A lid is needed for the open top of a gear motor's tower, 100,000 a year, to hold a 36 g motor down and anchor its flat lead against tugs. With heights from the plane on which the product stands and x rearward from the motor's axis, the tower has a recess with cut corners, 27.2 mm long (x -13.4 to 13.8) and 22.6 wide, its ledge at 43 and its rim at 43.9; below lies a room 21 wide that ends at x 13.1, with two openings in each side wall, 3.4 wide, from 34.5 to 36, at x -4.9 and 9.6. The motor's 8 mm bearing boss ends at 40.5 under a foam disc 7.6 across and 2.5 thick, the motor's end cap, 17.3 wide, lies below 38.8 and its board, which ends at x 9.8, below 39.6, two tabs at x ±8 below 41, and their lead, 5.6 by 1.4, leaves by a rear notch 6 wide, whose floor rises rearward from 41.9 at the room's end.

The lid has to press, catch and clamp, and one ABS moulding can do all three.

Pressed home, its underside lies at 42.2, and the foam keeps 1.7 of its 2.5 mm. Let go, the lid rises by the 0.15 mm of play at the catches; the foam, at 1.85 mm still squeezed by a quarter, takes up that play and holds the motor down. A spigot of 8.3 mm bore then reaches 0.35 mm over the bearing boss, hardly past its own 0.3 mm lead-in, so it centres the boss only loosely, to 0.15 mm a side at best.

Four legs snap into the openings. They thin from 1.1 mm at the root to 0.75 at the tip. Going in, each bends about 0.5 mm: 1.5 x 1.1 x 0.5 / 6.4² = 2 % strain, which ABS takes.

A jaw stands 1.0 mm ahead of the rear wall and pinches the 1.4 mm lead there. The pinch acts across the closing direction, so play at the catches doesn't open it. Two 1 mm cheeks brace the jaw.

The model, in CadQuery:

```python
"""Tower cap. Inset lid: it holds the motor down through a foam pad, and anchors the ribbon with the jaw under its bar.

Heights are the brief's. x runs rearward too, but starts 58.89 ahead of the motor's axis.
"""

import math
import cadquery as cq

GRID = 8
WALL = 1.3
LEAD_IN = 0.3
GAP = 0.1
BARB_LAND = 0.3
LATCH_PLAY = 0.15
PINION = (0.5, 10, 0.4, 0)
LARGE_IDLER = (0.5, 39, -0.4, 0.12)
COMPOUND_WHEEL = (0.5, 32, 0.15, 0)
COMPOUND_PINION = (0.6, 11, 0.35, 0.04)
INNER_WHEEL = (0.6, 32, -0.15, 0.06)
PRESSURE_ANGLE = 20


def involute(angle):
    return math.tan(angle) - angle


def centres(a, b):
    """Working centre distance of two shifted gears."""
    alpha = working = math.radians(PRESSURE_ANGLE)
    wanted = involute(alpha) + 2 * math.tan(alpha) * (a[2] + b[2]) / (a[1] + b[1])
    for _ in range(6):
        working -= (involute(working) - wanted) / math.tan(working) ** 2
    return round(a[0] * (a[1] + b[1]) / 2 * math.cos(alpha) / math.cos(working), 2)


INNER_AT = (2 * GRID, 0)
COMPOUND_AT = (INNER_AT[0] + centres(INNER_WHEEL, COMPOUND_PINION), 0)
LARGE_IDLER_AT = (COMPOUND_AT[0] + centres(COMPOUND_WHEEL, LARGE_IDLER), 0)
MOTOR_AT = (LARGE_IDLER_AT[0] + centres(LARGE_IDLER, PINION), 0)
HALF_W = 11.8
REAR_X = 74
TOWER_ROOM = [(45.6, 5.7), (50.1, HALF_W - WALL), (70.2, HALF_W - WALL), (72, 8.2)]
CAP = [(45.6, 5.7), (50.7, 11.2), (70.2, 11.2), (72.6, 8.3)]
CAP_TOP, CAP_SEAT_Z, CAP_UNDER_Z = 44, 43, 42.2
CAP_EDGE = 0.2
CAP_POCKET_DEPTH = 0.8
CAP_EYE_D, CAP_RING_D = 7.9, 10.3
CAP_FRONT_POCKET = dict(tip=(50.7, 7.2), crest=47.1, spoke=(52.9, 4.7), ring=(54.6, 0.9))
CAP_SIDE_POCKET = dict(front=(51.7, 8.3), crest=(54.8, 9.2), knee=(58, 9.5), rear=(67.4, 9.5), rear_spoke=(64.5, 6.5), rear_ring=(60.5, 4.2), front_ring=(57.3, 4.2), front_spoke=(54, 6))
CAP_REAR_POCKET = dict(tip=(69.8, 9.6), step=(71, 4.5), spoke=(66, 5.9), ring=(63.1, 1.2))
CAP_WINDOW_X = (64.9, 69.2)
CAP_BAR_X = (70, 71.3)
CAP_BAR_BEVEL = 0.55
CABLE_WAY_W = 6
JAW_X, JAW_Z, JAW_TIP_T = 71, 40.4, 0.9  # it pinches the ribbon to 1.0 against the rear wall, however high the cap sits
JAW_CHEEK_X, JAW_CHEEK_T = 67, 1
CAP_SPIGOT_D, CAP_SPIGOT_Z = (10.1, 8.3), 40  # round the motor's rear bearing
SNAPS_X, SNAP_W, SNAP_BARB = (54, 68.5), 3, 0.5  # the rear pair stands beside the jaw
SNAP_T = (1.1, 0.95, 0.75)  # at root, catch and tip: bent in, a leg clears the board and the motor's end cap
SNAP_WINDOW_Z = (34.5, 36)


def both_sides(half):
    """A closed outline, anticlockwise, from its +y half given front to rear."""
    return [(x, -y) for x, y in half] + [(x, y) for x, y in reversed(half) if y]


def level(z):
    return cq.Workplane("XY", origin=(0, 0, z))


def rectangle(x0, x1, y0, y1):
    return [(x0, y0), (x1, y0), (x1, y1), (x0, y1)]


INSIDE_W = HALF_W - WALL


def cap_pockets():
    """Four fields between the ring and its spokes, and the eye in the middle."""
    front, side, rear = CAP_FRONT_POCKET, CAP_SIDE_POCKET, CAP_REAR_POCKET

    def across(point):
        return (point[0], -point[1])

    front_field = (
        level(CAP_TOP)
        .moveTo(*front["tip"])
        .threePointArc((front["crest"], 0), across(front["tip"]))
        .threePointArc(across(front["spoke"]), across(front["ring"]))
        .lineTo(*front["ring"])
        .threePointArc(front["spoke"], front["tip"])
        .close()
        .extrude(-CAP_POCKET_DEPTH)
    )
    rear_field = (
        level(CAP_TOP)
        .moveTo(*rear["tip"])
        .lineTo(*rear["step"])
        .lineTo(CAP_BAR_X[0], rear["step"][1])
        .lineTo(CAP_BAR_X[0], -rear["step"][1])
        .lineTo(*across(rear["step"]))
        .lineTo(*across(rear["tip"]))
        .threePointArc(across(rear["spoke"]), across(rear["ring"]))
        .lineTo(*rear["ring"])
        .threePointArc(rear["spoke"], rear["tip"])
        .close()
        .extrude(-CAP_POCKET_DEPTH)
    )
    side_field = (
        level(CAP_TOP)
        .moveTo(*side["front"])
        .threePointArc(side["crest"], side["knee"])
        .lineTo(*side["rear"])
        .threePointArc(side["rear_spoke"], side["rear_ring"])
        .lineTo(*side["front_ring"])
        .threePointArc(side["front_spoke"], side["front"])
        .close()
        .extrude(-CAP_POCKET_DEPTH)
    )
    ring = level(CAP_TOP).moveTo(*MOTOR_AT).circle(CAP_RING_D / 2).extrude(-CAP_POCKET_DEPTH)
    eye = level(CAP_TOP).moveTo(*MOTOR_AT).circle(CAP_EYE_D / 2).extrude(-CAP_POCKET_DEPTH)
    return (
        front_field.union(rear_field)
        .union(side_field)
        .union(side_field.mirror("XZ"))
        .cut(ring)
        .union(eye)
    )


leg_y = INSIDE_W - 2 * GAP
catch, tip = SNAP_WINDOW_Z[1] - LATCH_PLAY, SNAP_WINDOW_Z[0] + GAP

cap = (
    level(CAP_SEAT_Z)
    .polyline(both_sides(CAP))
    .close()
    .extrude(CAP_TOP - CAP_SEAT_Z)
    .faces(">Z")
    .edges()
    .chamfer(CAP_EDGE)
)
spigot = (
    level(CAP_UNDER_Z)
    .polyline(both_sides(TOWER_ROOM))
    .close()
    .offset2D(leg_y - INSIDE_W, "intersection")
    .extrude(CAP_SEAT_Z - CAP_UNDER_Z)
)
cap = cap.union(spigot).cut(cap_pockets())

# window, and the ribbon's way out under the bar
window = (
    cq.Workplane("XZ")
    .polyline(rectangle(*CAP_WINDOW_X, CAP_UNDER_Z, CAP_TOP))
    .close()
    .extrude(CABLE_WAY_W / 2, both=True)
)
way_out = (
    cq.Workplane("XZ")
    .polyline([
        (CAP_BAR_X[1] - CAP_BAR_BEVEL, CAP_UNDER_Z),
        (REAR_X, CAP_UNDER_Z),
        (REAR_X, CAP_TOP),
        (CAP_BAR_X[1], CAP_TOP),
        (CAP_BAR_X[1], CAP_UNDER_Z + CAP_BAR_BEVEL),
    ])
    .close()
    .extrude(CABLE_WAY_W / 2, both=True)
)
cap = cap.cut(window).cut(way_out)

# jaw: the ribbon turns round its tip and rises between it and the rear wall; cheeks brace it
jaw = [(JAW_X - JAW_TIP_T, JAW_Z), (JAW_X, JAW_Z), (JAW_X, CAP_UNDER_Z + CAP_BAR_BEVEL)]
cap = cap.union(
    cq.Workplane("XZ")
    .polyline(jaw + [(CAP_WINDOW_X[1], CAP_UNDER_Z + CAP_BAR_BEVEL), (CAP_WINDOW_X[1], CAP_UNDER_Z)])
    .close()
    .extrude(CABLE_WAY_W / 2, both=True)
)
cheek = (
    cq.Workplane("XZ")
    .workplane(offset=CABLE_WAY_W / 2)
    .polyline(jaw + [(JAW_CHEEK_X, CAP_UNDER_Z)])
    .close()
    .extrude(JAW_CHEEK_T)
)
cap = cap.union(cheek).union(cheek.mirror("XZ"))

# spigot that takes the motor's rear bearing and the pad
bearing_spigot = (
    level(CAP_SPIGOT_Z)
    .pushPoints([MOTOR_AT])
    .circle(CAP_SPIGOT_D[0] / 2)
    .circle(CAP_SPIGOT_D[1] / 2)
    .extrude(CAP_UNDER_Z - CAP_SPIGOT_Z)
    .faces("<Z")
    .edges(cq.selectors.RadiusNthSelector(0))
    .chamfer(LEAD_IN)
)
cap = cap.union(bearing_spigot)

# snap legs
inner = [(leg_y - thick, z) for thick, z in zip(SNAP_T, (CAP_UNDER_Z, catch, tip))]
outer = [
    (leg_y, tip),
    (leg_y + GAP + SNAP_BARB, catch - BARB_LAND),
    (leg_y + GAP + SNAP_BARB, catch),
    (leg_y, catch),
    (leg_y, CAP_UNDER_Z),
]
for x in SNAPS_X:
    leg = (
        cq.Workplane("YZ", origin=(x, 0, 0))
        .polyline(inner + outer)
        .close()
        .extrude(SNAP_W / 2, both=True)
    )
    cap = cap.union(leg).union(leg.mirror("XZ"))

result = cap
```
